Please design a coloured frame for the touch screen on a laboratory machine's console. It hides the raw edge of the screen's cut-out and makes the screen easy to find.

Measure from the screen's centre, x right and y up the sloped face. The cut-out is 110 × 65 with 1.5 corners. The face is 142 wide and its side edges are rounded at 7. It ends 55 above the centre. Below the screen sit an emergency stop at (−30, −78) with a round yellow plate of 40, and a start button at (30, −78), 19 across. The stop's plate must stay clearly separate from the frame.

It carries no load, but gets wiped with disinfectant. 50 a year.

This is a flat, decorative piece, so I laser-cut it from 1 mm orange acrylic and glue it to the console. The colour goes right through and needs no paint. But laser cutting leaves stress in the edges, and the alcohol in many disinfectants would craze them. I therefore have the cut frames annealed at 80 °C for an hour and cooled slowly before they are glued on.

The inner opening is 110 × 65 mm with 1.5 mm corners, because a smaller one would crop the 5 inch picture. In a cut-out of the same size, the frame would end flush with the raw edge and hide none of it. I'm therefore asking the console's designer to enlarge the cut-out to 112 × 67 mm about the same centre. The frame then covers the edge by 1 mm all round. Outside, the frame is 128 mm wide: the face's 142 mm less a 7 mm round on each side, so all of it lies on the flat. It ends 43 mm above the screen's centre.

The lower edge lies 53 mm below the centre on the right. On the left it steps up by 4 mm, over the emergency stop. The yellow plate's top is at −58, so the gap there is 9 mm instead of 5 and the stop reads as separate. The step is a short slope, and all outer corners have a 4 mm radius, so there are no sharp points to lift or chip.

The part in CadQuery (millimetres):

```python
"""Screen surround, laser-cut from 1 mm acrylic and then annealed."""

import cadquery as cq

SCREEN, SCREEN_UP = (110, 65), 113  # the frame's opening; the console's cut-out is to be 112 x 67
SURROUND, SURROUND_T = (128, 60, 156), 1  # width, lower and upper edge along the slope

half, low, high = SURROUND[0] / 2, SURROUND[1] - SCREEN_UP, SURROUND[2] - SCREEN_UP

opening = cq.Workplane("XY").rect(*SCREEN).extrude(SURROUND_T).edges("|Z").fillet(1.5)

result = (
    cq.Workplane("XY")
    .polyline([(-half, low + 4), (-13, low + 4), (-8, low), (half, low), (half, high), (-half, high)])
    .close()
    .extrude(SURROUND_T)
    .edges("|Z")
    .fillet(4)
    .cut(opening)
)
```
